A wrapped cable bundle, 12 mm thick, runs along the back of a robot's moving neck link, and this part keeps it there. The link's outer face is the datum. The bundle's middle runs 9 mm above it. The link's cover is 2 mm thick and made of two halves that meet on its centreline, where they leave an opening of 8.4 mm across the link and 10.4 mm along it. Inside, another cable passes 9 mm below the datum. The guide sees the weight of a free loop of cable, an occasional tug, and visitors' hands. It should show no screws. Forty a year.

The guide needs an eye for the bundle and a hold on the cover without screws. The split cover offers that: a foot with a narrow neck is caught when the two halves close.

The neck is 8 x 10 mm, with 0.2 mm of play all round, and 2.2 mm long for the 2 mm wall. Behind it a flange of 16 x 16 mm, 2 mm thick, takes the tug. It ends 4.2 mm under the datum, clear of the inner cable. Because the neck is rectangular, the guide can't turn.

The eye is a block 19 mm wide, 17 mm long and 18 mm high with an opening of 15.5 x 14.5 mm, so the 12 mm bundle can shift as the link moves. The walls are 1.75 mm, and the upper outside edges have a 4 mm radius for hands. Eye, neck and flange are one piece of sintered PA12, painted with the covers.

The part in OpenSCAD (millimetres):

```openscad
// Harness guide.

$fn = 96;

LOWER_WALL = 2;
GUIDE = [19, 17, 18];
GUIDE_BORE = 14;
GUIDE_NECK = [8, 10];

GUIDE_RADIUS = 4;
BORE_RADIUS = 3;
FOOT_RADIUS = 2;
FOOT_THICKNESS = 2;
NECK_LENGTH = LOWER_WALL + 0.2;
eps = 0.01;

module rounded_rectangle(size, radius) {
    offset(r = radius)
        square([size[0] - 2 * radius, size[1] - 2 * radius], center = true);
}

// The front view of the loop, with its two upper corners rounded.
module guide_profile() {
    difference() {
        hull() {
            translate([-GUIDE[0] / 2, 0])
                square([GUIDE[0], GUIDE[2] - GUIDE_RADIUS]);
            for (side = [-1, 1])
                translate([side * (GUIDE[0] / 2 - GUIDE_RADIUS), GUIDE[2] - GUIDE_RADIUS])
                    circle(r = GUIDE_RADIUS);
        }
        translate([0, GUIDE[2] / 2])
            rounded_rectangle([GUIDE_BORE + 1.5, GUIDE_BORE + 0.5], BORE_RADIUS);
    }
}

// foot, caught between the covers
module foot() {
    translate([-GUIDE_NECK[0] / 2, -GUIDE_NECK[1] / 2, -NECK_LENGTH - eps])
        cube([GUIDE_NECK[0], GUIDE_NECK[1], NECK_LENGTH + 2 * eps]);
    translate([0, 0, -NECK_LENGTH - FOOT_THICKNESS])
        linear_extrude(height = FOOT_THICKNESS)
            rounded_rectangle([GUIDE_NECK[0] + 8, GUIDE_NECK[1] + 6], FOOT_RADIUS);
}

union() {
    rotate([90, 0, 0])
        linear_extrude(height = GUIDE[1], center = true)
            guide_profile();
    foot();
}
```
